This wheel passes the torque of a model servo to its last pinion, which turns on the same axis. Heights z are in mm from the servo's base.

- Load: 0.34 N·m when the servo stalls, in either direction, at speeds up to 160 rpm. A jam must not strip it. Greased.
- Driven by: hardened steel pinion, 10 teeth, module 0.4, 20 degrees, shift +0.4, teeth z 31.9 to 35.2, at 9.02 centres (0.02 over standard; the seats vary by ±0.06). This pinion and the wheel's own each turn on a fixed pin, with 0.025 play in diameter.
- Drives: hardened steel pinion, 11 teeth, module 0.5, shift +0.4, whose teeth are turned to 5.8 across from a shoulder at z 33.0 to its end at z 35.2.
- Opposite the driver, at 10.75 from the axis, a shaft 6.6 across.
- Below: another wheel, top at z 32.7. Above: a fixed face at z 35.3.
- 50,000 a year.

There is room for a flat disc and nothing more: 2.2 thick, from the pinion's shoulder at z 33.0 to its end, with 0.3 below and 0.1 above.

The mesh has 45 teeth in all, so the wheel has 35. With a shift of -0.4 it is 14.48 across and passes the neighbouring shaft by 0.2. One more tooth would use up nearly all of that gap.

The tooth force is 0.34 / 0.007 = 49 N. Over 2.2 x 0.4, times about 4 for form, the root sees some 220 MPa, reversing. Brass would tire under that, so I use quenched and tempered 42CrMo4, which can still be hobbed after heat treatment and so keeps its accuracy.

The bore copies the pinion's turned-down teeth, 0.015 tight on their tips, so it is 5.785 across them. The form carries the torque and the press only holds the wheel in place. A press of 0.04 is too heavy for steel on steel: it puts some 450 MPa of pressure on the bore and 700 MPa of tension round it, 1150 together against a yield of about 900. At 0.015 the sum is about 430 MPa. Hobbing on that bore makes the teeth run true to it. They are thinned by 0.02 for free running. With the seats at their closest, the centres are 0.04 under standard, which takes 0.029; the play on the two pins gives back up to 0.018, so 0.009 is left.

CAD program (CadQuery, mm):

```python
"""Third wheel."""

import math
import cadquery as cq

FIRST_WHEEL = (0.3, 51, -0.4)
SECOND_WHEEL = (0.3, 49, -0.45)
THIRD_WHEEL = (0.4, 35, -0.4)
THIRD_PINION, OUTPUT_WHEEL = (0.5, 11, 0.4), (0.5, 32, -0.4)
PRESSURE_ANGLE = 20
ANODISE = 0.025  # a hard coat adds this to the thickness of OUTPUT_WHEEL's teeth; this wheel has none
BACKLASH = {FIRST_WHEEL: 0.05, SECOND_WHEEL: 0.03, THIRD_WHEEL: 0.02, OUTPUT_WHEEL: 0.02 + ANODISE}
PRESS = 0.015  # steel on steel: 0.04 would take the bore past its yield
THIRD_Z, THIRD_FACE, THIRD_STUB_D = 33, 2.2, 5.8


def slope(degrees):
    return math.tan(math.radians(degrees))


def tip_d(gear):
    module, teeth, shift = gear
    return module * (teeth + 2 + 2 * shift)


def root_d(gear):
    return tip_d(gear) - 4.5 * gear[0]


def level(z):
    return cq.Workplane("XY", origin=(0, 0, z))


def thinning(gear):
    return BACKLASH.get(gear, 0)


def teeth_outline(gear, z):
    """Involute teeth, one of them on +x."""
    module, teeth, shift = gear
    tip, root, base = tip_d(gear) / 2, root_d(gear) / 2, module * teeth / 2 * math.cos(math.radians(PRESSURE_ANGLE))
    roll = lambda r: math.sqrt((r / base) ** 2 - 1) - math.acos(base / r) if r > base else 0
    thick = module * (math.pi / 2 + 2 * shift * slope(PRESSURE_ANGLE)) - thinning(gear)
    half = lambda r: thick / (module * teeth) + roll(module * teeth / 2) - roll(r)
    spot = lambda r, a: (r * math.cos(a), r * math.sin(a))
    foot = root + 0.2 * module  # below it the root is rounded
    start, pitch = max(foot, base), 2 * math.pi / teeth
    radii = [start + (tip - start) * (k / 4) ** 1.5 for k in range(5)]
    outline = level(z).moveTo(*spot(foot, -half(foot)))
    for mid in (k * pitch for k in range(teeth)):
        if start > foot:
            outline = outline.lineTo(*spot(start, mid - half(foot)))
        outline = (
            outline.spline([spot(r, mid - half(r)) for r in radii[1:]], includeCurrent=True)
            .threePointArc(spot(tip, mid), spot(tip, mid + half(tip)))
            .spline([spot(r, mid + half(r)) for r in radii[-2::-1]], includeCurrent=True)
        )
        if start > foot:
            outline = outline.lineTo(*spot(foot, mid + half(foot)))
        outline = outline.threePointArc(spot(root, mid + pitch / 2), spot(foot, mid + pitch - half(foot)))
    return outline.close()


def stub_minor_d(pinion):
    return round(root_d(pinion) + 0.7 * pinion[0], 1)


def stub_bore(pinion, stub_d, z, face, press=PRESS):
    """A wheel's bore: the form of its pinion's turned-down teeth, tight on their tips."""
    return (
        teeth_outline(pinion, z)
        .extrude(face)
        .intersect(level(z).circle((stub_d - press) / 2).extrude(face))
        .union(level(z).circle(stub_minor_d(pinion) / 2).extrude(face))
    )


gear = THIRD_WHEEL
z = THIRD_Z
face = THIRD_FACE
on = THIRD_PINION
stub_d = THIRD_STUB_D
press = PRESS

result = teeth_outline(gear, z).extrude(face).cut(stub_bore(on, stub_d, z, face, press))
```
